It joins a 5 kg glass lid to its hinge pins and stops the lid when open.

Datum: the hinge axis, lid closed; x from the middle, y rearward, z up, in mm.

- Lid frame: a rear tongue 206 wide, from y -21 to -13 and z -17.4 to 5; lid top z 8, underside z -20; three M4 inserts in the tongue's end at x 0 and ±85, z -12.5
- Two pins on the axis, one from each end: 7.95 journal 8 deep, 0.9 cone, M5 thread to 19 deep
- Fixed ears: inner faces 207 apart; upright slots let the pins float 1.2 up and down from the datum, and the open lid sinks to their foot
- Fixed stop: an edge 192 long at y 8, z -20; the lid must rest on it between 100 and 115° open, pressing with about 150 N
- Deck below: z -25
- Wiped with 70% ethanol
- 1,000 a year

Tongue, axis and stop all run the full width, so one section can serve all three. I extrude it in 6063-T6, saw it to 206 mm and coat it; a thousand leaves need only some 206 m of profile.

A channel 23 mm high takes the tongue with 0.6 mm of play, so its walls carry the lid and the three screws only keep it in. The web behind is 3 mm thick.

On the axis the section has a round port, 12 mm outside. Its small extruded hole is opened to 8 mm for the journals, which keeps bending off the M5 threads behind them.

A tail, 3 mm thick, rises rearward at 38°. As the lid turns, its face lands on the fixed edge at 109°, or at 108° with the pins at the foot of their slots. The 150 N acts about 14 mm from the tail's root: 150 × 14 / (192 × 3² / 6) = 7 MPa, which leaves plenty for a lid that is let fall open.

CAD program (CadQuery, mm):

```python
"""Hinge leaf, in the machine's coordinates: the hinge axis, the brief's datum, lies at y = 406, z = 271."""

import math

import cadquery as cq

CLEAR_M4 = 4.5
LID_Z = 251
LID_TOP = 279
HINGE_Y, HINGE_Z, LEAF_HALF, LEAF_T, LEAF_Y, WEB_Y, TAIL = 406, 271, 103, 3, 385, 393, (423, 287.5)  # the tail clears the deck with the pins at the foot of their slots
HINGE_SCREWS, LEAF_SCREW_Z = (-85, 0, 85), 258.5
PORT_D, PORT_DEPTH, PORT_CONE = 8, 8, 0.9  # the journal goes on into the leaf, and keeps bending off the thread
TAIL_ROOT = (HINGE_Y + 4, LID_TOP - LEAF_T / 2)

LEAF_TAP = (5, 20.5, 0.8, 23)


def leaf_section():
    """A channel for the lid's tongue, a screw port on the hinge's axis, and the tail that stops the open lid."""
    channel = (
        cq.Workplane("YZ")
        .polyline([
            (LEAF_Y, LID_Z), (WEB_Y + LEAF_T, LID_Z), (WEB_Y + LEAF_T, LID_TOP - LEAF_T), (HINGE_Y - 4, LID_TOP - LEAF_T), (HINGE_Y - 4, HINGE_Z),
            (TAIL_ROOT[0], HINGE_Z), (TAIL_ROOT[0], LID_TOP), (LEAF_Y, LID_TOP), (LEAF_Y, LID_TOP - LEAF_T), (WEB_Y, LID_TOP - LEAF_T),
            (WEB_Y, LID_Z + 2), (LEAF_Y, LID_Z + 2),
        ])
        .close()
        .extrude(LEAF_HALF, both=True)
    )
    dy, dz = TAIL[0] - TAIL_ROOT[0], TAIL[1] - TAIL_ROOT[1]
    tail = (
        cq.Workplane("YZ")
        .center((TAIL_ROOT[0] + TAIL[0]) / 2, (TAIL_ROOT[1] + TAIL[1]) / 2)
        .slot2D(math.hypot(dy, dz) + LEAF_T, LEAF_T, math.degrees(math.atan2(dz, dy)))
        .extrude(LEAF_HALF, both=True)
    )
    hinge = cq.Workplane("YZ", origin=(0, HINGE_Y, HINGE_Z))
    port = hinge.circle(PORT_D / 2 + 2).extrude(LEAF_HALF, both=True)
    bore = hinge.circle((LEAF_TAP[0] - LEAF_TAP[2]) / 2).extrude(LEAF_HALF, both=True)
    return channel.union(tail).union(port).cut(bore)


screw_port = (
    cq.Workplane("XY", origin=(LEAF_HALF, HINGE_Y, HINGE_Z))
    .polyline([
        (0, 0), (0, PORT_D / 2), (-PORT_DEPTH, PORT_D / 2), (-PORT_DEPTH - PORT_CONE, LEAF_TAP[0] / 2),
        (-LEAF_TAP[1], LEAF_TAP[0] / 2), (-LEAF_TAP[1], 0),
    ])
    .close()
    .revolve(360, (0, 0, 0), (1, 0, 0))
)
screw_holes = (
    cq.Workplane("XZ", origin=(0, WEB_Y, LEAF_SCREW_Z))
    .pushPoints([(x, 0) for x in HINGE_SCREWS])
    .circle(CLEAR_M4 / 2)
    .extrude(-LEAF_T)
)
leaf = leaf_section().cut(screw_port).cut(screw_port.mirror("YZ")).cut(screw_holes)

result = leaf
```
